This block holds one end position of a rotary drive: it slides round a fixed ring, is clamped there, and carries an M5 x 16 stop screw with a soft buffer 4.5 mm across and 4 mm long. From the drive's axis and the ring's rear face, the ring has a slot 7 mm wide at 18 mm radius between rails 1.5 mm thick, and a shoe below is pulled up by an M4 x 10 cap screw with about 3 kN and kept from turning by a notch 2.9 mm wide, 2 mm inward of that screw and 4.5 mm sideways, away from the lever. Seen from the drive's front, the side away from the ring's rear face, with the lever pointing up, the lever stops with its side face 2.7 mm left of its own mid-plane and pushes the buffer with 160 N at 23 mm radius and 4.7 mm height; its hub fills 9.5 mm radius, everything must stay within 37 mm of the axis, and 8,000 left-hand blocks a year are wanted.

Two crossing screws, a curved tongue and a peg in a block 18.7 x 9 mm and 9.5 mm high make this a metal injection moulding. Stainless 316 needs no plating, which would eat into the tongue's fit.

- The near flank stands 4 mm from the lever's mid-plane. The buffer is 1.3 mm proud of it, in a counterbore 5.2 mm wide and 3 mm deep where it can swell.
- Behind the counterbore, 6 mm of M5 thread carries the stop screw.
- The block rests on both rails. Its tongue, 1.2 mm deep with 0.08 mm of play a side, keeps it square to the slot.
- A 2.6 mm peg enters the shoe's notch.
- The clamp screw sits beside the stop screw, its head sunk flush. This leaves walls of only about 0.8 mm beside the head, the price of a narrow block.
- Draft runs both ways from the stop screw's height, where the mould parts.

The model, in build123d:

```python
"""Left stop block."""

from math import asin, degrees, radians, tan
from build123d import *

CHAMFER = 0.3
RING_PCD = 36
MOULD_DRAFT = 0.5
RING_D = 55
SLOT_W = 7
BLOCK_IN, BLOCK_OUT, BLOCK_FLANK, BLOCK_W, BLOCK_H = 10.5, 29.2, 4, 9, 9.5
BLOCK_CROWN_R, BLOCK_ROUND, TAIL_ROUND = 12, 0.6, 1.5
STOP_R, STOP_Z, STOP_SINK_D = 23, 4.7, 7
BUFFER_BORE, BUFFER_BORE_DEPTH = 5.2, 3             # room for the buffer to swell
TONGUE_H, TONGUE_PLAY = 1.2, 0.08                   # the block's tongue runs between both rails
PEG_D = 2.6
PEG_H = 2.3
PEG_AT = (-2, 4.5)
CLAMP_SEAT = 5.5
STOP_D = 5
CLEAR = {3: 3.4, 4: 4.3}
COUNTERBORE = {4: 7.4}
DRILL_POINT = 118
CLAMP_R = RING_PCD / 2
CLAMP_ANGLE = degrees(asin((BLOCK_FLANK + BLOCK_W / 2) / CLAMP_R))


def slope(angle):
    return tan(radians(angle))


def point_length(d):
    """How far a drill's point stands ahead of its full diameter."""
    return d / 2 / slope(DRILL_POINT / 2)


def turned(*points):
    """The solid of revolution about Z of an outline of (radius, z) corners."""
    with BuildPart(mode=Mode.PRIVATE) as solid:
        with BuildSketch(Plane.XZ):
            Polygon(*points, align=None)
        revolve(axis=Axis.Z)
    return solid.part


def drilled_hole(d, depth):
    """A blind hole that ends in the drill's point, down from z = 0."""
    return turned((0, 0), (0, -depth - point_length(d)), (d / 2, -depth), (d / 2, 0))


def block_body():
    """A stop block before its thread. The origin lies on the drive's axis, in the ring's rear face; the lever comes to rest along X."""
    with BuildPart(mode=Mode.PRIVATE) as block:
        with BuildSketch(Plane.XY.offset(STOP_Z)), Locations((BLOCK_IN, BLOCK_FLANK)):
            RectangleRounded(BLOCK_OUT, BLOCK_W, TAIL_ROUND, align=Align.MIN)
        extrude(amount=STOP_Z + TONGUE_H, taper=MOULD_DRAFT)
        mirror(about=Plane.XY.offset(STOP_Z))
        split(bisect_by=Plane.XY.offset(BLOCK_H), keep=Keep.BOTTOM)
        # crowned outer end
        with BuildSketch(Plane.XZ), Locations((BLOCK_OUT - BLOCK_CROWN_R, STOP_Z)):
            Circle(BLOCK_CROWN_R)
        extrude(amount=-BLOCK_OUT, mode=Mode.INTERSECT)
        fillet([e for e in block.edges().filter_by(GeomType.ELLIPSE) if e.center().X > STOP_R], BLOCK_ROUND)
        fillet(block.edges().group_by(Axis.Z)[-1], BLOCK_ROUND / 2)
        # the block stands on both rails, with its tongue between them
        with BuildSketch():
            Circle(RING_D)
            Circle(CLAMP_R + SLOT_W / 2 - TONGUE_PLAY, mode=Mode.SUBTRACT)
            Circle(CLAMP_R - SLOT_W / 2 + TONGUE_PLAY)
        extrude(amount=-TONGUE_H, mode=Mode.SUBTRACT)
        with Locations(Rot(0, 0, CLAMP_ANGLE) * Pos(CLAMP_R, 0)):
            with Locations((*PEG_AT, -TONGUE_H)):
                r = PEG_D / 2
                add(turned((0, 0), (0, -PEG_H), (r - CHAMFER, -PEG_H), (r - PEG_H * slope(MOULD_DRAFT), CHAMFER - PEG_H), (r, 0)))
            with Locations((0, 0, BLOCK_H)):
                CounterBoreHole(CLEAR[4] / 2, COUNTERBORE[4] / 2, BLOCK_H - CLAMP_SEAT)
    return block.part


def make_right_stop_block():
    with BuildPart() as block:
        add(block_body())
        with Locations(Plane(origin=(STOP_R, BLOCK_FLANK, STOP_Z), z_dir=(0, -1, 0))):
            CounterSinkHole(STOP_D / 2, STOP_SINK_D / 2, counter_sink_angle=90)
            add(drilled_hole(BUFFER_BORE, BUFFER_BORE_DEPTH), mode=Mode.SUBTRACT)
    return block.part


with BuildPart() as block:
    add(mirror(make_right_stop_block(), about=Plane.XZ, mode=Mode.PRIVATE))

result = block.part
```
